- Backs the decorative window in a sheet-steel controller case on a welding power source. It shows as a dark field in the red case and keeps dust out.
- Window: a trapezium 194 high, 269 wide at the bottom and 186 at the top.
- It goes against the inside of the 2 mm front sheet. Seen from inside the case, the flat there reaches 87 left of the window's lower left corner, 83 beyond its lower right one, 16 below its bottom edge and 118 above its top.
- Behind it 23 mm are free before the electronics.
- No fastener may show on the front.
- Load: a push with the hand. Workshop air with dust and spatter.
- 300 a year.

A flat plate behind the opening does the whole job. It measures 293 × 218 mm, so it overlaps the window by 12 mm at the bottom, the top and the lower corners, and by more along the sloping sides. That leaves about 19,700 mm² of contact for adhesive, which needs no visible screws and also seals the edge against dust. Below the window 4 mm of the flat stay free, so the plate does not ride up on the case's bend.

The shape is a plain rectangle although the window is a trapezium: the extra corners are hidden, and the plate is easy to place by eye.

It is 1.5 mm mild steel, stiff enough over the opening for a hand's push, and takes little of the 23 mm behind it. It is cut by laser with 4 mm corner radii and powder coated dark. It needs no bends and no holes.

CAD program (build123d, mm):

```python
"""Controller inlay, seen from inside the case: x runs to the right, y up.

The window's lower left corner lies at x = 149, y = 62. The face at z = 0 goes against the front sheet.
"""

import math
from typing import NamedTuple
from build123d import *

X = Vector(1, 0, 0)


def corners(points):
    """Each corner of a polygon as the points where it is entered, passed and left. A third number rounds it (+) or chamfers it (-)."""
    out = []
    for before, here, after in zip([points[-1], *points], points, [*points[1:], points[0]]):
        p, size = Vector(*here[:2]), here[2] if len(here) > 2 else 0
        a, b = (Vector(*before[:2]) - p).normalized(), (Vector(*after[:2]) - p).normalized()
        half = math.acos(max(-1, min(1, a.dot(b)))) / 2
        if size > 0:
            run = size / math.tan(half)
            out.append((p + a * run, p + (a + b).normalized() * (size / math.sin(half) - size), p + b * run))
        else:
            out.append((p - a * size, None, p - b * size))
    return out


def outline(points, plane=Plane.XY):
    """The face inside a polygon with rounded or chamfered corners."""
    clockwise = sum(p[0] * q[1] - q[0] * p[1] for p, q in zip(points, [*points[1:], points[0]])) < 0
    turns, edges = corners(points[::-1] if clockwise else points), []
    for (enter, middle, leave), following in zip(turns, [*turns[1:], turns[0]]):
        if middle is not None:
            edges.append(Edge.make_three_point_arc(enter, middle, leave))
        elif (leave - enter).length > 1e-6:
            edges.append(Edge.make_line(enter, leave))
        if (following[0] - leave).length > 1e-6:
            edges.append(Edge.make_line(leave, following[0]))
    return plane * Face(Wire(edges))


def oblong(x0, x1, y0, y1, r=0):
    return [(x0, y0, r), (x1, y0, r), (x1, y1, r), (x0, y1, r)]


def side(y):
    """The plane across Y: sketch in (X, Z), extrude toward -Y."""
    return Plane.XZ.offset(-y)


class Panel(NamedTuple):
    """A flat of a sheet piece, drawn to its outside corners, with its holes, windows and flanges."""

    points: list
    holes: list = ()
    windows: list = ()
    flanges: list = ()


def flats(panel, thickness, place=Location(), flange=None):
    """Each flat of a sheet piece: where it lies, the panel."""
    yield place, panel, flange
    for child in panel.flanges:
        back, centre = child.setback(thickness), thickness * (2 if child.angle > 0 else -1)
        yield from flats(child.panel, thickness, place * child.root * Pos(0, -back, centre) * Rot(child.angle, 0, 0) * Pos(0, -back, -centre), child)


def panels(panel, thickness):
    """The same, each with its face without holes."""
    for place, flat, flange in flats(panel, thickness):
        face = outline(flat.points)
        if flange:
            face -= outline(oblong(-2000, 2000, -1, flange.setback(thickness)))
        for child in flat.flanges:
            back = child.setback(thickness)
            face -= child.root * outline(oblong(child.span[0] - back - 1, child.span[1] + back + 1, -back, 1))
        for window in flat.windows:
            face -= outline(window)
        yield place, face.faces()[0], flat, flange


SIDE_T = 1.5
CONTROLLER_INLAY = Panel(oblong(137, 430, 50, 268, 4))
panel = CONTROLLER_INLAY
thickness = SIDE_T

with BuildPart() as piece:
    for place, face, flat, flange in panels(panel, thickness):
        for holes in flat.holes:
            face -= [Pos(*tuple(p)[:2]) * Face(Wire.make_circle(holes.d / 2)) for p in holes.at]
        extrude(place * face, thickness, dir=Plane(place).z_dir)
        if flange:
            back, centre = flange.setback(thickness), thickness * (2 if flange.angle > 0 else -1)
            add(place * Solid.revolve(outline(oblong(*flange.span, 0, thickness), side(back)), abs(flange.angle), Axis((0, back, centre), -X if flange.angle > 0 else X)))

result = piece.part
```
